Four removable quadcopter arms are held down by this plate, which also carries the flight electronics. Dimensions are in mm from the craft's centre, x sideways.

- The arms, 8.6 wide, lie underneath at 39.7° to the x axis. M2 screws come up through each at 8 and 23.4 from the centre and must find their thread at this plate.
- In a hard landing one arm pushes up with about 130 N at its outer screw.
- The electronics stand on four M2 screws, 20 × 20, rising from this plate. Nothing belonging to them may enter the arms, which must slide out sideways.
- The lowest board is 3.7 above the plate.
- A larger board can be held by two M2 screws at (±18, 0).
- Constant vibration.
- Yearly need: 500.

A thread cut straight into thin aluminium would soon strip, so the arm screws go into knurled steel press nuts in 3.7 mm holes. Their flanges lie on the upper face, so a load on the arm pulls them tighter into their seats. They stand 1.5 mm high and leave 2.2 mm under the board.

The plate is 2 mm 7075-T6, enough for the nuts' 1.5 mm shanks. It is an X with tongues 9.2 mm wide, which leaves 2.75 mm of metal on each side of a nut hole.

The electronics' screws are countersunk from below, 0.1 mm under flush, so the arms slide past their heads. This is the only work beyond plain drilling and routing, and it is all on one face. Two ears carry the holes at ±18 mm. An 8 mm hole in the middle saves a little mass.

The model, in FreeCAD:

```python
"""Clamp plate. Upside down: the stack screws' heads are sunk in the face that lies on the arms."""

import math
import FreeCAD as App
import Part
from FreeCAD import Vector

M2_CLEAR = 2.2
SUNK_HEAD_D, SUNK_BELOW = 4.5, 0.1  # ISO 10642, a little under flush
PRESS_NUT_HOLE = 3.7
ARM_ANGLE = 39.7
CLAMP_T = 2
STACK = 20
WHOOP = 25.5
OUTER_SCREW_R = 23.4
INNER_SCREW_R = 8
LOBE_END, LOBE_HALF = 28, 4.6
ROTORS = [("front left", 1, -1, -1, 85), ("front right", -1, -1, 1, 78), ("rear right", -1, 1, -1, 270), ("rear left", 1, 1, 1, 36)]
CORNERS = [(side, end) for _, side, end, _, _ in ROTORS]


def polar(radius, angle, across=0):
    """The point that lies so far out along a ray, and so far to its left."""
    c, s = math.cos(math.radians(angle)), math.sin(math.radians(angle))
    return radius * c - across * s, radius * s + across * c


def outline(corners):
    """A face through corners (x, y, radius), each rounded by its radius."""
    arcs = []
    for before, (x, y, r), after in zip(corners[-1:] + corners, corners, corners[1:] + corners[:1]):
        tip = Vector(x, y, 0)
        a = (Vector(before[0], before[1], 0) - tip).normalize()
        b = (Vector(after[0], after[1], 0) - tip).normalize()
        half = a.getAngle(b) / 2
        middle = tip + (a + b).normalize() * (r / math.sin(half) - r)
        arcs.append((tip + a * (r / math.tan(half)), middle, tip + b * (r / math.tan(half))))
    edges = []
    for (start, middle, end), following in zip(arcs, arcs[1:] + arcs[:1]):
        edges.append(Part.Arc(start, middle, end).toShape())
        edges.append(Part.LineSegment(end, following[0]).toShape())
    return Part.Face(Part.Wire(edges))


def both_sides(half):
    return half + [(-x, y, r) for x, y, r in reversed(half)]


def square(pitch, y=0):
    return [(side * pitch / 2, y + end * pitch / 2) for side, end in CORNERS]


def on_arms(radius):
    x, y = polar(radius, ARM_ANGLE)
    return [(side * x, end * y) for side, end in CORNERS]


ARM_SCREWS = on_arms(OUTER_SCREW_R) + on_arms(INNER_SCREW_R)


def lobe(end):
    """The corners of the tongue that covers an arm's root, from the side of the craft round to its middle."""
    return [(x, end * y, 3.5) for x, y in (polar(LOBE_END, ARM_ANGLE, -LOBE_HALF), polar(LOBE_END, ARM_ANGLE, LOBE_HALF))]


def lobe_edge(x, across):
    """The y at which a tongue's edge passes x."""
    return x * math.tan(math.radians(ARM_ANGLE)) + across / math.cos(math.radians(ARM_ANGLE))


def hole(x, y, radius):
    return Part.makeCylinder(radius, CLAMP_T + 2, Vector(x, y, -1))


waist, ear, ear_r = 13.5, WHOOP / math.sqrt(2), 3
half = [(3, -lobe_edge(3, LOBE_HALF), 4), *lobe(-1)[::-1], (waist, -lobe_edge(waist, -LOBE_HALF), 1.5), (waist, -ear_r + 0.2, 1.2), (ear + ear_r, -ear_r, 2.9)]
plate = outline(both_sides(half + [(x, -y, r) for x, y, r in reversed(half)])).extrude(Vector(0, 0, CLAMP_T))

holes = [hole(x, 0, M2_CLEAR / 2) for x in (ear, -ear)]
holes += [hole(x, y, PRESS_NUT_HOLE / 2) for x, y in ARM_SCREWS]
holes.append(hole(0, 0, 4))
holes += [hole(x, y, M2_CLEAR / 2) for x, y in square(STACK)]
plate = plate.cut(holes)

sunk_r = SUNK_HEAD_D / 2 + SUNK_BELOW
sunk_depth = sunk_r - M2_CLEAR / 2  # 90 degree heads
plate = plate.cut([Part.makeCone(M2_CLEAR / 2, sunk_r, sunk_depth, Vector(x, y, CLAMP_T - sunk_depth)) for x, y in square(STACK)])

result = plate
Part.show(result)
```
